One person must be able to set the front of a wall-mounted electrical panel on its box and steady it while tightening the clamps. A support behind the trim has to carry the weight meanwhile.

- The front, with its door, weighs about 11.5 kg (115 N). With the door shut, its centre of mass is within 10 mm of the middle of its width; with the door open at a right angle, it lies about 4 × 157/11.5 = 55 mm toward the hinges.
- The trim is flat steel. Once home, its back lies against the box's lower front flange.
- This flange is 1.5 mm thick and its upper edge is free. Take that edge, at mid-width, as the datum.
- The support should catch the edge while the trim is still up to 10 mm away from the box.
- The front may settle by up to 1 mm.
- The door's frame begins 80 mm above the datum.
- Nothing may show from outside.
- 3,000 a year, one for each panel.

A short angle behind the trim hooks over the box's flange. Its lower leg reaches 14 mm back, so it catches the 1.5 mm flange while the trim is still 12.5 mm away. If the whole weight lands on the leg's tip, the bend sees 115 × 12/(60 × 2²/6) = 35 MPa, which 2 mm steel carries easily.

Once the trim is home, the bend's outer radius of 4 mm meets the flange's rear corner. The front settles by 4 - √(4² - 2.5²) = 0.9 mm, and the slope there draws the trim toward the box.

The angle is 60 mm wide. With the door shut, the centre of mass stays within its ends. With the door open it lies about 25 mm outside them, so the person must steady the front until a clamp holds. The upright leg, 22 mm high, gives room for spot welds on the trim's back, where nothing shows.

It is laser cut and bent once, then coated with the trim.

CAD program (FreeCAD, mm):

```python
"""Trim rest. Carries the front on the box's lower flange."""

from math import cos, radians

import FreeCAD as App
import Part
from FreeCAD import Vector

REST_W, REST_H = 60, 22
REST_DEPTH, REST_T = 14, 2


def angle_section(depth, height, t, r):
    """The section of sheet t thick that is bent to an angle, with inner radius r."""
    c = t + r  # the bend's centre, in y and z, and its outer radius
    outer_mid = c - c * cos(radians(45))
    inner_mid = c - r * cos(radians(45))
    edges = [
        Part.LineSegment(Vector(0, 0, height), Vector(0, 0, c)),
        Part.Arc(Vector(0, 0, c), Vector(0, outer_mid, outer_mid), Vector(0, c, 0)),
        Part.LineSegment(Vector(0, c, 0), Vector(0, depth, 0)),
        Part.LineSegment(Vector(0, depth, 0), Vector(0, depth, t)),
        Part.LineSegment(Vector(0, depth, t), Vector(0, c, t)),
        Part.Arc(Vector(0, c, t), Vector(0, inner_mid, inner_mid), Vector(0, t, c)),
        Part.LineSegment(Vector(0, t, c), Vector(0, t, height)),
        Part.LineSegment(Vector(0, t, height), Vector(0, 0, height)),
    ]
    return Part.Face(Part.Wire([edge.toShape() for edge in edges]))


section = angle_section(REST_DEPTH, REST_H, REST_T, REST_T)
section.translate(Vector(-REST_W / 2, 0, 0))
rest = section.extrude(Vector(REST_W, 0, 0))

result = rest
Part.show(result)
```
